We need 2.12 million of these sheets a year, 106 for each stepper motor, to build most of a 53.5 mm stator that carries alternating flux up to 1,250 Hz. Measured from the motor's axis, the sheet surrounds a rotor of 34.85 mm with 50 teeth at a gap of 0.075 mm, takes end-cap spigots of 35 h6 in its bore, and lets four M3 screws through at 25.5 and 15.8 mm from the centre lines in pinwheel order; the caps are 57 mm square with corners that step in to 18.7 mm. It carries eight coils for two phases, each of 15 turns of 0.84 mm wire over a thin liner, laid by a 1.4 mm needle that enters from the bore.

At 1,250 Hz eddy currents call for thin silicon steel, so the sheet is 0.5 mm M400-50A. Over two million a year justify a progressive die.

Eight poles stand 45° apart, which is 6.25 rotor tooth pitches. That quarter-pitch shift separates the two phases. Each pole has six teeth at 7.2°, parted by round-bottomed grooves 1.3 mm wide and 0.9 mm deep. The slot mouths are 1.9 mm, so the needle passes with 0.25 mm on each side.

The poles are 6.6 mm wide. With one phase on, half of a pole's flux goes each way, which takes 3.3 mm of yoke at the poles' flux density. With both on, the yoke carries up to 0.71 of a pole's peak flux, which would take 4.7 mm. It has 3.45 mm at the flats, and beside each screw hole 2.7 mm inside plus 1 mm outside, so it runs at up to 1.35 times the poles' density. That is bearable: at 7 A peak, a phase of 60 turns links 14 mWb from its 2 mH and 7 mWb from the magnets (0.35 N m/A over 50 teeth), so a pole carries 0.35 mWb, or 1.0 T. The yoke then sees about 1.35 T, and M400-50A begins to saturate near 1.5 T.

Four half-sheared pegs, 2 mm across and 0.25 mm high, lock each sheet into the next. They repeat every 90°, so each sheet can be turned a quarter to even out rolling direction and thickness. One edge notch shows the turn.

The part in build123d (millimetres):

```python
"""Stator lamination."""

from functools import cache
from math import cos, pi, radians, sin, tan
from build123d import *

FRAME = 57
STEP, STEP_R, EDGE_R = 18.7, 5, 1.5
SHEET = 0.5
TIE_OUT, TIE_ALONG = 25.5, 15.8
TIE_HOLE_D = 3.3
STACK_INSET = 0.2
INDEX_NOTCH_D = 0.8
POLES = 8
POLE_TEETH = 6
BORE_D = 35
POLE_W, SHOE_BACK, SHOE_FLAT, YOKE, YOKE_R = 6.6, 20.3, 5.6, 24.85, 1
SLOT_MOUTH, SLOT_LIP = 1.9, 18.9
GROOVE_W, GROOVE_DEPTH = 1.3, 0.9
PEG_D, PEG_H, STATOR_PEG = 2, 0.25, (15, 24.5)  # half-sheared pegs interlock the sheets
ROTOR_TEETH = 50
TOOTH_PITCH = 360 / ROTOR_TEETH


def turned(point, degrees):
    """A point (x, y, ...) turned about the origin."""
    x, y, *rest = point
    a = radians(degrees)
    return (x * cos(a) - y * sin(a), x * sin(a) + y * cos(a), *rest)


def quarters(*points):
    return [turned(p, 90 * k) for k in range(4) for p in points]


def row(count, pitch):
    return [(k - (count - 1) / 2) * pitch for k in range(count)]


TIE_HOLES = quarters((TIE_OUT, TIE_ALONG))


def outline(corners):
    """A face through corners (x, y), or (x, y, radius) where they are rounded."""
    with BuildSketch() as sketch:
        Polygon(*[c[:2] for c in corners], align=None)
        for radius in sorted({c[2] for c in corners if len(c) > 2}):
            spots = [Vector(c[:2]) for c in corners if c[2:] == (radius,)]
            fillet([v for v in sketch.vertices() if any((Vector(v) - s).length < 1e-4 for s in spots)], radius)
    face = sketch.face()
    return face if face.normal_at().Z > 0 else -face


def frame_corners(inset=0):
    """The body's section: a square whose corners step in behind the mounting holes."""
    side, step = FRAME / 2 - inset, STEP - inset
    return quarters((side, step, EDGE_R), (step, step, STEP_R), (step, side, EDGE_R))


def across_slot(half):
    """An outline in the slot beside pole 0, from the half that lies next to that pole."""
    return half + [turned((x, -y, *rest), 360 / POLES) for x, y, *rest in reversed(half) if abs(y - x * tan(pi / POLES)) > 1e-6]


def slot_corners():
    mouth = [turned((r, -SLOT_MOUTH / 2), 180 / POLES) for r in (BORE_D / 2 - 1, SLOT_LIP)]
    return across_slot([*mouth, (SHOE_BACK, SHOE_FLAT), (SHOE_BACK, POLE_W / 2, 0.3), (YOKE, POLE_W / 2, 0.3), (YOKE, YOKE * tan(pi / POLES), YOKE_R)])


GROOVE_ANGLES = [k * 360 / POLES + a for k in range(POLES) for a in row(POLE_TEETH - 1, TOOTH_PITCH)]
STATOR_GROOVE = (BORE_D / 2 - 0.5, BORE_D / 2 + GROOVE_DEPTH - GROOVE_W / 2)  # radii of the groove's two centres
STATOR_PEGS = quarters(STATOR_PEG)
INDEX_NOTCH = (-FRAME / 2 + STACK_INSET, 0)


def groove_places(radii, angles):
    return [Rot(0, 0, a) * Pos(sum(radii) / 2, 0) for a in angles]


@cache
def stator_section():
    slot = outline(slot_corners())
    with BuildSketch() as sketch:
        add(outline(frame_corners(STACK_INSET)))
        Circle(BORE_D / 2, mode=Mode.SUBTRACT)
        with PolarLocations(0, POLES):
            add(slot, mode=Mode.SUBTRACT)
        with Locations(*groove_places(STATOR_GROOVE, GROOVE_ANGLES)):
            SlotCenterToCenter(STATOR_GROOVE[1] - STATOR_GROOVE[0], GROOVE_W, mode=Mode.SUBTRACT)
        with Locations(*TIE_HOLES):
            Circle(TIE_HOLE_D / 2, mode=Mode.SUBTRACT)
        with Locations(INDEX_NOTCH):  # every sheet is turned a quarter, so the notches make a dotted line
            Circle(INDEX_NOTCH_D / 2, mode=Mode.SUBTRACT)
    return sketch.sketch


section = stator_section()
pegs = STATOR_PEGS
end = False

with BuildPart() as part:
    extrude(section, SHEET)
    with Locations(*pegs):
        Cylinder(PEG_D / 2, SHEET if end else PEG_H, align=(Align.CENTER, Align.CENTER, Align.MIN), mode=Mode.SUBTRACT)
    if not end:
        with Locations(*[(*p, SHEET) for p in pegs]):
            Cylinder(PEG_D / 2, PEG_H, align=(Align.CENTER, Align.CENTER, Align.MIN))

result = part.part
```
